The forearm of a small robot arm carries a powered wrist and a 4 kg load. Datum: x along the roll axis from the elbow, y across, z up.
- Roll reducer: face x = 97, Ø60 spigot, sixteen M3 with Ø7 washers on Ø54, screwed from the wrist end. A Ø94.08 seal flange presses in at x = 90 to 94.
- Wrist axis: along y at x = 312. The wrist is 60 wide, 61 at its nose, and its rear sweeps R70.
- Wrist reducer: Ø70, seated at y = −36.5, eight M3 on Ø64. Opposite: Ø65 bearing, y = 37 to 44.
- Wrist motor: 40 square, 101 long, across the arm at x = 178.5. Its plate sits on y = −40.5, four M4 at x = 139.5 and 209.5, z = ±17.
- Motor, belt and leads stay inside, within a fitter's reach.
- Bending at the roll face: 80 N m working, with rare shocks when the elbow meets its end stops.
- Dust, oil mist; 300 a year.

The motor lies across the arm and is longer than the arm is wide, so both sides must open. I make a box with a pocket on each side, closed by covers on rims at y = ±46. At 300 a year that is a sand casting in A356-T6, with one core for the inside and one for the fork. Pocket walls are 4.5 mm, the outside has 1.1° of draft, and the neck blends in with R4.

The fork is 64 mm wide, which leaves the wrist 2 mm a side, 1.5 mm where its nose swings in, and 0.5 mm at the boss round the reducer. Its end wall stands at x = 237, 75 mm from the wrist axis, so the R70 sweep clears it by 5. The roll reducer's screws must be reached through that wall. Their washers span 54 + 7 = 61 mm, so the hole is Ø62. A flanged rubber plug then closes it against dust and oil mist. The plug's pull tab stands 7 mm off the wall, from z = 23 up, so it is √(68² + 23²) = 71.8 mm from the wrist axis and clears the sweep by 1.8. The screws clamp a floor 7 mm thick.

Reducer seat, bearing seat and motor pads are milled; the pads on the reducer's side carry 2 mm of stock for it.

The part in build123d (millimetres):

```python
"""Forearm."""

from functools import cache
from math import acos, atan2, cos, dist, pi, radians, sin, sqrt, tan, tau
from typing import NamedTuple
from build123d import *

FORE_LENGTH = 312
NEAR, FAR, UP, DOWN, FRONT, BACK = (0, -1, 0), (0, 1, 0), (0, 0, 1), (0, 0, -1), (1, 0, 0), (-1, 0, 0)
WALL = 4.5
DRAFT_ANGLE, POCKET_ANGLE = 1.1, 2
DRAFT, POCKET_DRAFT = tan(radians(DRAFT_ANGLE)), tan(radians(POCKET_ANGLE))
LEAD_IN = 0.5  # chamfer of bores and spigots
FILLET, STOCK = 3, 2  # of the castings: the least inside radius; metal on the faces that are machined
COVER_BOSS = 4.5  # radius of a link's boss for a cover screw, slim so that the rim feeds it
PITCH = {2.5: 0.45, 3: 0.5, 4: 0.7, 5: 0.8, 6: 1, 8: 1.25, 10: 1}  # M10 has the fine pitch
CLEAR = {2.5: 2.9, 3: 3.4, 4: 4.5, 5: 5.5, 6: 6.6, 8: 9}


class Holes(NamedTuple):
    """Holes that enter a finished face at spots. kind: drill, tap, ream, sink (countersunk), mill (flat floor), fit (H7, with a lead-in) or groove (in a bore)."""
    spots: list
    out: tuple
    d: float
    depth: float
    kind: str = "drill"
    above: float = 0  # metal that stands over the spot
    beyond: float = 3  # pitches that a tap's drill goes past the thread
    lead: float = LEAD_IN  # chamfer of a fit
    cone: float = 0.6  # height of the drill's point over its radius; 0 for a flat drill


class Motor(NamedTuple):
    watts: int
    side: float
    length: float
    flange: float
    pilot: float
    circle: float
    shaft: float
    shaft_length: float
    key: float
    sockets: tuple  # behind the face: power and brake, encoder
    grams: int


class Reducer(NamedTuple):
    """A hat-type strain wave gear. z = 0 is the circular spline's face; the outer ring lies from nose to length."""
    size: int
    ratio: int
    outside: float
    spigot: float
    nose: float
    length: float
    wave: float
    pilot: float
    screw: float
    outer: tuple  # bolt circle, count
    inner: tuple
    grams: int
    hollow: tuple = ()  # hollow input shaft: bore, outside, from, to


class Tooth(NamedTuple):
    """An HTD groove: a round root, flanks that open outward, and rounded tips."""
    under: float  # pitch diameter less outside diameter
    deep: float
    root: float
    flare: float
    tip: float
    back: float  # of the belt
    rim: float
    face: float


class Pulley(NamedTuple):
    pitch: float
    teeth: int
    bore: float

    @property
    def radius(self):
        return round(self.pitch * self.teeth / pi - TOOTH[self.pitch].under, 1) / 2


class Belt(NamedTuple):
    motor: Pulley
    driven: Pulley
    length: float
    width: float

    @property
    def pitch(self):
        return self.motor.pitch

    @property
    def centres(self):
        free = self.length - self.pitch * (self.motor.teeth + self.driven.teeth) / 2
        step = self.pitch * (self.driven.teeth - self.motor.teeth) / tau
        return round((free + sqrt(free ** 2 - 8 * step ** 2)) / 4, 1)


MOTOR_100 = Motor(100, 40, 101, 5, 30, 46, 8, 25, 16, (38, 91), 650)
J4_GEAR = Reducer(17, 50, 80, 60, 15, 39, 42, 0, 3, (74, 12), (54, 16), 1000, (19, 25, 0.5, 56.5))
J5_GEAR = Reducer(14, 80, 70, 50, 8, 23.5, 35, 0, 3, (64, 8), (44, 8), 410)
TOOTH = {5: Tooth(1.14, 2.2, 1.65, 6, 0.5, 1.7, 1.5, 12), 3: Tooth(0.76, 1.3, 0.95, 15, 0.3, 1.2, 1, 7.5)}  # HTD 5M and 3M
J5_WHEEL = Pulley(3, 24, MOTOR_100.shaft)
J5_BELT = Belt(J5_WHEEL, J5_WHEEL, 339, 6)
J4_FACE = 97
J5_FACE, J5_MOTOR_FACE = 28.5, 40.5
PLATE_SLOT = 1.5
PLATE_ROOM = 1.6
PAD_ROOM = 1.2
J5_PLATE_SCREWS = [(x, y) for x in (-39, 31) for y in (-17, 17)]
J5_PLATE = [(32, -17, 6.5), (32, 17, 6.5), (-40, 17, 6.5), (-40, -17, 6.5)]
SUPPORT = (50, 65, 7)  # bearing 6810
WRIST_BEARING_AT = 37
RETAINER = (62, 80)
RETAINER_CIRCLE = 73
J4_SLEEVE = (14.5, 17.5, 46, 64)
SLEEVE_RIM = 2.5
ELBOW_R = 55
SEAM = 89
J4_RELIEF = (94, 4)
FORE_START = SEAM + 1
FORE_RIM = 46
FORE_GAP = 32
FORE_END_WALL = 237
FORE_WALL = J4_FACE + 7
FORE_CHEEK = [(FORE_LENGTH, 0, 51), (135, 37, 14), (141, 4, 37), (135, -27, 14), (250, -141, -100)]
FORE_SCREWS = [(339, 36), (265, 45), (191, 45), (136, 45), (110, 3), (136, -35), (191, -35), (268, -36), (339, -36)]
FORE_NECK, FORE_BLEND = [(FORE_START, ELBOW_R), (97, 54.6), (115, 51.5), (160, 44), (200, 36)], 4
FORE_ACCESS = 62
FORE_DOT = (268, -36, -42.8)
FORE_CLIP = (228, 14)
FORE_RIM_ROOM = 2.5  # how far the mill passes the rim, into the neck and its blend
WRIST_HALF = 30
MARK_D, MARK_DEEP = 2.5, 2
J4_MARK = -23


def circle_of(d, count, phase=0.5):
    return [(d / 2 * cos(tau * (k + phase) / count), d / 2 * sin(tau * (k + phase) / count)) for k in range(count)]


def corners(wide, high):
    return [(-wide / 2, -high / 2), (wide / 2, -high / 2), (wide / 2, high / 2), (-wide / 2, high / 2)]


def shifted(points, by):
    return [(p[0] + by[0], p[1] + by[1], *p[2:]) for p in points]


def oblong(wide, high, r, at=(0, 0)):
    return shifted([(x, y, r) for x, y in corners(wide - 2 * r, high - 2 * r)], at)


def disc(at, r):
    return [(at[0], at[1] + side * 0.01, r) for side in (-1, 1)]


def at_x(x, points):
    return [(x, p[0], p[1]) for p in points]


def at_y(y, points):
    return [(p[0], y, p[1]) for p in points]


def at_z(z, points):
    return [(p[0], p[1], z) for p in points]


def frame(origin, z, x=None):
    return Plane(origin, x_dir=x or (UP if z[0] else FRONT), z_dir=z).location


def point(place, *p):
    return tuple(round(v, 3) for v in (place * Pos(*p)).position)


def way_of(place, way):
    return tuple(round(v, 6) for v in (place * Pos(*way)).position - place.position)


def arcs(circles, inset=0):
    """Start, middle and end of the arc that the band makes on each circle."""
    cs = [(x, y, r - inset) for x, y, r in circles]
    normals = [atan2(b[1] - a[1], b[0] - a[0]) - acos((a[2] - b[2]) / dist(a[:2], b[:2])) for a, b in zip(cs, cs[1:] + cs[:1])]
    found = []
    for k, (x, y, r) in enumerate(cs):
        first = normals[k - 1]
        sweep = (normals[k] - first) % tau if r > 0 else -((first - normals[k]) % tau)
        found.append([(x + r * cos(first + sweep * t), y + r * sin(first + sweep * t)) for t in (0, 0.5, 1)])
    return found


def band(circles, inset=0, on=at_z, level=0):
    parts = [on(level, arc) for arc in arcs(circles, inset)]
    return Wire([e for a, b in zip(parts, parts[1:] + parts[:1]) for e in (Edge.make_three_point_arc(*a), Edge.make_line(a[2], b[0]))])


def face_of(circles, inset=0):
    return Face(band(circles, inset))


def slab(circles, *levels, on=at_y):
    """A solid through the outline at each (level, inset)."""
    return Solid.make_loft([band(circles, inset, on, level) for level, inset in levels], ruled=True)


def drafted(circles, half, inset=0, stock=0):
    """Across y to both sides, with draft from the parting at y = 0."""
    end = inset + stock * DRAFT
    return slab(circles, (-half - stock, end), (0, inset - half * DRAFT), (half + stock, end))


def post(spot, out, r, long, taper=POCKET_DRAFT):
    """A boss whose face lies at spot and looks along out; it widens toward its root."""
    plane = Plane(Vector(spot) - Vector(out) * long, z_dir=out)
    return Solid.make_cone(r + taper * long, r, long, plane) if taper else Solid.make_cylinder(r, long, plane)


def block(x, y, z):
    return Solid.make_box(abs(x[1] - x[0]), abs(y[1] - y[0]), abs(z[1] - z[0]), Plane((min(x), min(y), min(z))))


def half_section(profile):
    return Face(Wire.make_polygon([(r, 0, z) for r, z in profile]))


def spun(profile, place=Location()):
    return place * Solid.revolve(half_section(profile), 360, Axis.Z)


def cutter(h):
    r, top = h.d / 2, h.above + 0.2
    if h.kind == "tap":
        core, end = round(h.d - PITCH[h.d] + 0.001, 2) / 2, h.depth + h.beyond * PITCH[h.d]
        side = [(r, top), (r, -h.depth), (core, -h.depth), (core, -end), (0, -end - h.cone * core)]
    elif h.kind == "ream":
        side = [(r, top), (r, -h.depth), (r - 0.1, -h.depth), (r - 0.1, -h.depth - 1), (0, -h.depth - 1 - h.cone * (r - 0.1))]
    elif h.kind == "sink":
        mouth, r = 1.15 * h.d, CLEAR[h.d] / 2
        side = [(mouth, top), (mouth, 0), (r, r - mouth), (r, -h.depth), (0, -h.depth - 0.6 * r)]
    elif h.kind == "groove":
        top, side = 0, [(r, 0), (r, -h.depth), (0, -h.depth)]
    elif h.kind == "fit":
        side = [(r + h.lead, top), (r + h.lead, 0), (r, -h.lead), (r, -h.depth), (0, -h.depth)]
    else:
        side = [(r, top), (r, -h.depth), (0, -h.depth - h.cone * r * (h.kind == "drill"))]
    return spun([(0, top), *side])


def holes(*sets):
    for h in sets:
        with Locations([frame(spot, h.out) for spot in h.spots]):
            add(cutter(h), mode=Mode.SUBTRACT)


def mark(spot, out):
    return Holes([tuple(spot)], out, MARK_D, MARK_DEEP, above=0.5)


def rim_mark(axis, y, r, angle):
    """On a rim round an axis that lies along y, at an angle from the top toward the front."""
    out = (sin(radians(angle)), 0, cos(radians(angle)))
    return mark((axis[0] + r * out[0], y, axis[1] + r * out[2]), out)


def cut(*solids):
    add(list(solids), mode=Mode.SUBTRACT)


def faced(h, d):
    """The stock that the mill takes off round the mouths of holes."""
    return h._replace(d=d, depth=0, kind="mill", above=STOCK + FILLET)


def sharp_edges(shape, way):
    """Where a surface breaks by more than 15 degrees: inward for way 1, outward for -1."""
    met, found = {}, []
    for face in shape.faces():
        for edge in face.edges().filter_by(lambda e: e.length > 0.001):
            if edge in met:
                here, there = (f.normal_at(edge @ 0.5) for f in (face, met[edge]))
                found += [edge] * (way * here.cross(edge % 0.5).dot(there) > sin(radians(15)))
            met[edge] = face
    return sorted(found, key=lambda e: [round(c, 1) for c in e @ 0.5])


def blend(builder, way=1, r=FILLET, where=lambda middle: True):
    """Fillets a casting's inside corners: the hollow edges of its skin (way 1), or the proud edges of a room in it (-1)."""
    fillet([e for e in sharp_edges(builder.part, way) if where(e @ 0.5)], r)


def rounded(room):
    return room.fillet(FILLET, sharp_edges(room, -1))


def boss(spot, out, r, high, taper=POCKET_DRAFT):
    """A post with a fillet at its foot, on a flat floor that lies high under spot."""
    with BuildPart() as part:
        add([post((0, 0, FILLET), UP, r - FILLET * taper, high + FILLET, taper), post((0, 0, -high), UP, r + high * taper + FILLET + 0.3, 1, 0)])
        blend(part)
        split(bisect_by=Plane.XY, keep=Keep.BOTTOM)
    return frame(spot, out) * part.part


def hollow(circles, side, floor, rim, screws, r, pads=(), more=0):
    """One level of a pocket. Its plan is drawn a corner's radius too small and then grown, so that gaps too narrow for sand fill up."""
    corner = FILLET + 0.5
    inset = corner + (rim - floor) * POCKET_DRAFT + more
    with BuildSketch() as middle:
        add(face_of(circles, WALL + inset))
        with Locations(screws):
            Circle(r + inset, mode=Mode.SUBTRACT)
        for pad in pads:
            add(face_of(pad, -corner - more), mode=Mode.SUBTRACT)
    plan = Plane.XZ.offset(-side * floor) * offset(middle.faces().sort_by(SortBy.AREA)[-1], corner)
    with BuildPart() as room:
        extrude(plan, rim + 12 - floor, dir=(0, side, 0))
        draft(room.faces().filter_by(lambda f: abs(f.normal_at().Y) < 0.5), Plane((0, side * floor, 0), z_dir=(0, side, 0)), -POCKET_ANGLE)
        fillet(room.edges().group_by(Axis.Y)[0 if side > 0 else -1], FILLET)
    return room.part


def pocket(circles, side, floor, rim, screws, r, pads, top, *bosses):
    """The room under a cover, as cast. r: of the screws' bosses; pads: outlines that stand as high as top."""
    with BuildPart() as room:
        add(hollow(circles, side, floor, rim, screws, r, pads, 0.3 * bool(pads)))
        if pads:
            add(hollow(circles, side, top, rim, screws, r))
        if bosses:
            cut(*bosses)
    return room.part


def motor_pad(place, outline):
    return [(*point(place, x, y, 0)[::2], r - PLATE_SLOT) for x, y, r in outline]


def plate_room(place, outline):
    """Milled for a motor plate and its travel."""
    return place * slab(outline, (0, -PLATE_ROOM), (12, -PLATE_ROOM), on=at_z)


def beside(axis, belt, angle, face):
    """A motor across a link, with its shaft on the near side."""
    toward = (sin(radians(angle)), 0, cos(radians(angle)))
    return frame((axis[0] - belt.centres * toward[0], -face, axis[1] - belt.centres * toward[2]), NEAR, toward)


J5_MOTOR = beside((FORE_LENGTH, 0), J5_BELT, 90, J5_MOTOR_FACE)
J5_AXIS = (FORE_LENGTH, 0)
J4_MARK_OUT = (0, sin(radians(J4_MARK)), cos(radians(J4_MARK)))


def plate_spots(motor, screws, z=0):
    return [point(motor, x, y, z) for x, y in screws]


FORE_FLOOR, FORE_LIP, WRIST_BEARING_END = J5_FACE + J5_GEAR.nose, WRIST_HALF + 0.5, WRIST_BEARING_AT + SUPPORT[2]
FORE_HOLES = {
    "relief": Holes([(FORE_START, 0, 0)], BACK, *J4_RELIEF, "fit"),
    "spigot": Holes([(FORE_START + J4_RELIEF[1], 0, 0)], BACK, J4_GEAR.spigot, J4_FACE - FORE_START - J4_RELIEF[1], "fit"),
    "sleeve seat": Holes([(J4_FACE, 0, 0)], BACK, J4_SLEEVE[2] + 0.2, SLEEVE_RIM, "mill"),
    "cable way": Holes([(J4_FACE, 0, 0)], BACK, 40, 10, "mill"),
    "head seat": Holes([(FORE_WALL + 3, 0, 0)], FRONT, 62, 3, "mill"),
    "J4 screws": Holes(at_x(J4_FACE, circle_of(*J4_GEAR.inner)), BACK, CLEAR[3], 9),
    "reducer seat": Holes(at_y(-J5_MOTOR_FACE, [J5_AXIS]), NEAR, J5_GEAR.outside, J5_MOTOR_FACE - FORE_FLOOR, "fit"),
    "spline way": Holes(at_y(-FORE_FLOOR, [J5_AXIS]), NEAR, J5_GEAR.spigot + 2, 9, "mill"),
    "reducer screws": Holes(at_y(-FORE_FLOOR, shifted(circle_of(*J5_GEAR.outer, 0), J5_AXIS)), NEAR, 3, 8, "tap"),
    "motor screws": Holes(plate_spots(J5_MOTOR, J5_PLATE_SCREWS), NEAR, 4, 9.5, "tap"),
    "near cover": Holes(at_y(-FORE_RIM, FORE_SCREWS), NEAR, 3, 7.5, "tap"),
    "retainer seat": Holes(at_y(WRIST_BEARING_END + 1.5, [J5_AXIS]), FAR, RETAINER[1] + 0.4, 1.5, "mill", 1),
    "bearing seat": Holes(at_y(WRIST_BEARING_END, [J5_AXIS]), FAR, SUPPORT[1], SUPPORT[2], "fit"),
    "hub way": Holes(at_y(WRIST_BEARING_AT, [J5_AXIS]), FAR, SUPPORT[1] - 2, 7, "mill"),
    "retainer screws": Holes(at_y(WRIST_BEARING_END, shifted(circle_of(RETAINER_CIRCLE, 4), J5_AXIS)), FAR, 3, 7.5, "tap"),
    "clip screw": Holes(at_y(FORE_RIM, [FORE_CLIP]), FAR, 4, 8, "tap"),
    "far cover": Holes(at_y(FORE_RIM, FORE_SCREWS), FAR, 3, 7.5, "tap")}
FORE_MARKS = [mark(Vector(J4_MARK_OUT) * (ELBOW_R - 0.2) + (FORE_START + 4, 0, 0), J4_MARK_OUT), rim_mark(J5_AXIS, -FORE_GAP - 4, FORE_CHEEK[0][2] + 0.2, 0), mark(FORE_DOT, DOWN)]


@cache
def fore_skin():
    with BuildPart() as neck:
        with BuildSketch(Plane.XY.rotated((-45, 0, 0))):
            with BuildLine():
                Spline(*FORE_NECK)
                Polyline(FORE_NECK[-1], (FORE_NECK[-1][0], 0), (FORE_START - 2 * STOCK, 0), (FORE_START - 2 * STOCK, ELBOW_R), FORE_NECK[0])
            make_face()
        revolve(axis=Axis.X)
    with BuildPart() as skin:
        add([neck.part, drafted(FORE_CHEEK, FORE_RIM, 0, 20)])
        blend(skin, r=FORE_BLEND)
        cut(*[block((FORE_START + 8, 400), (side * (FORE_RIM + STOCK), side * 80), (-80, 80)).cut(Pos(8, 0, 0) * neck.part) for side in (-1, 1)])
        cut(slab(oblong(200, 2 * FORE_GAP, FILLET, (FORE_END_WALL + 100, 0)), (-60, 0), (60, 0), on=at_z))
        add(boss((FORE_LENGTH, STOCK - FORE_LIP, 0), FAR, 37, FORE_GAP - FORE_LIP + STOCK))
        add(drafted(oblong(400, 200, 0.5, (FORE_START - STOCK + 200, 0)), ELBOW_R + 0.5), mode=Mode.INTERSECT)
    return skin.part


@cache
def fore_room():
    half = FORE_GAP + 0.5
    with BuildPart() as room:
        add(rounded(slab(oblong(2 * half, 83, 6, (0, 5)), (128, 0), (FORE_END_WALL - 5, 0), on=at_x)))
        add(rounded(slab(oblong(2 * half, 74, 22, (0, 2)), (FORE_WALL + STOCK, 0), (138, 0), on=at_x)))
        add(post((FORE_END_WALL + 1, 0, 0), FRONT, FORE_ACCESS / 2, 10, 0))
        add(J5_MOTOR * slab(oblong(54, 50, 6, (-5, 0)), (4, 0), (-10, 0), on=at_z))
        add(slab(oblong(84, 62, 14, (162, 4)), (half - 4, 0), (half + 6, 0)))
    return room.part


def fore_pockets():
    near = pocket(FORE_CHEEK, -1, FORE_FLOOR, FORE_RIM, FORE_SCREWS, COVER_BOSS, [motor_pad(J5_MOTOR, J5_PLATE), disc(J5_AXIS, 39)], J5_MOTOR_FACE + STOCK)
    far = pocket(FORE_CHEEK, 1, FORE_FLOOR, FORE_RIM, FORE_SCREWS, COVER_BOSS, [disc(J5_AXIS, 55)], WRIST_BEARING_END + 1.5,
                 boss((FORE_CLIP[0], FORE_RIM + STOCK, FORE_CLIP[1]), FAR, 6, FORE_RIM + STOCK - FORE_FLOOR))
    return [near, far]


def step(copies, place, way=UP, travel=60):
    return {"put": copies, "from": way_of(place, way), "travel": travel}


with BuildPart() as arm:
    add(fore_skin())
    split(bisect_by=Plane.YZ.offset(FORE_START))
    cut(*[slab(FORE_CHEEK, (side * FORE_RIM, -FORE_RIM_ROOM), (side * 60, -FORE_RIM_ROOM)) for side in (-1, 1)])
    cut(*fore_pockets())
    cut(fore_room(), plate_room(J5_MOTOR, J5_PLATE))
    holes(faced(FORE_HOLES["reducer seat"], 79), Holes(at_y(-FORE_LIP, [J5_AXIS]), FAR, 2 * (37 + PAD_ROOM), 0, "mill", STOCK + 1), *FORE_HOLES.values(), *FORE_MARKS)

result = arm.part
```
